Two joints in a welding torch carry 550 A across flat metal faces. Something must press those faces together, tightened by hand.

Datum is the contact face. On one side is the torch body with an outside thread M34 × 1.5, which starts at the datum and is 14 mm long. On the other is a flange, 32 mm wide and 5 mm thick, followed by a 24 mm shank. The piece turns freely on that shank before it is tightened.

A plastic grip goes over the outside and must not slip on it. Its bore is 38.9 mm wide and 22 mm long, and begins level with the thread's far end. Cooling water at 3 bar pushes the joint apart with about 160 N. We need 600 a year.

This is a union nut: it screws onto the body and draws the flange along. I turn it from C360 brass bar, which cuts freely and doesn't rust beside cooling water.

The M34 × 1.5 thread runs the full 14 mm of the body's thread and 2 mm past the contact face, so the nut never runs out of thread before the faces meet. A 32.5 mm bore then gives the flange 0.25 mm of play, and a 3 mm end wall presses on its back. The wall's 25 mm hole turns freely on the shank.

Outside it is 39 mm wide and 22 mm long, to fill the grip's bore. It needs a knurl that bites into the plastic: in the 38.9 mm bore a smooth surface presses only 0.05 mm a side, which the plastic loses as it warms. So I roll a straight knurl of 0.8 mm pitch onto the 39 mm surface, before the bar is bored and the wall is thin. That raises it to about 39.4 mm, so the ridges bite 0.25 mm deep. The wall over the thread is 2.5 mm on average, and 2.3 mm under the knurl's grooves. Against the water's 160 N that is 160 / 287 mm² = 0.6 MPa, so tightening is the real load.

The part in FreeCAD (millimetres):

```python
"""Union nut."""

import math

import FreeCAD as App
import Part
from FreeCAD import Vector


def chamfered(profile):
    """A turned profile's corners as (radius, z), with its chamfers worked in."""
    points, out = [Vector(p[0] / 2, 0, p[1]) for p in profile], []
    for k, (p, given) in enumerate(zip(points, profile)):
        beside = (points[k - 1], points[(k + 1) % len(points)])
        out += [p + (q - p).normalize() * given[2] for q in beside] if len(given) > 2 else [p]
    return [(p.x, p.z) for p in out]


def turned(profile):
    """The profile revolved about the Z axis."""
    points = [Vector(r, 0, z) for r, z in chamfered(profile)]
    face = Part.Face(Part.makePolygon(points + points[:1]))
    return face.revolve(Vector(0, 0, 0), Vector(0, 0, 1), 360)


LEAD_IN = 0.5
FINE = 1.5
CONTACT_THICK = 5
SHANK_D = 24
UNION_THREAD = (34, -14, 2)


def stretch(d, z0, z1):
    return [(d, z0), (d, z1)]


UNION_D, UNION_END = 39, 8
# A straight knurl of 0.8 mm pitch, rolled onto the 39 mm surface: its ridges rise by 0.2 mm and its grooves sink as far
RIDGES, RIDGE_RISE = 153, 0.2
KNURL = []
for k in range(2 * RIDGES):
    radius, angle = UNION_D / 2 + RIDGE_RISE * (-1) ** k, k * math.pi / RIDGES
    KNURL.append(Vector(radius * math.cos(angle), radius * math.sin(angle), UNION_THREAD[1] - 1))
# The profile is 1 mm wider than that surface, and the knurl's outline trims it
UNION_NUT = [*stretch(*UNION_THREAD), *stretch(UNION_THREAD[0] - FINE, UNION_THREAD[2], CONTACT_THICK), *stretch(SHANK_D + 1, CONTACT_THICK, UNION_END),
             (UNION_D + 1, UNION_END, 1.5), (UNION_D + 1, UNION_THREAD[1], LEAD_IN + 0.5)]

outline = Part.Face(Part.makePolygon(KNURL + KNURL[:1]))
knurled = outline.extrude(Vector(0, 0, UNION_END - UNION_THREAD[1] + 2))
nut = turned(UNION_NUT).common(knurled)

result = nut
Part.show(result)
```
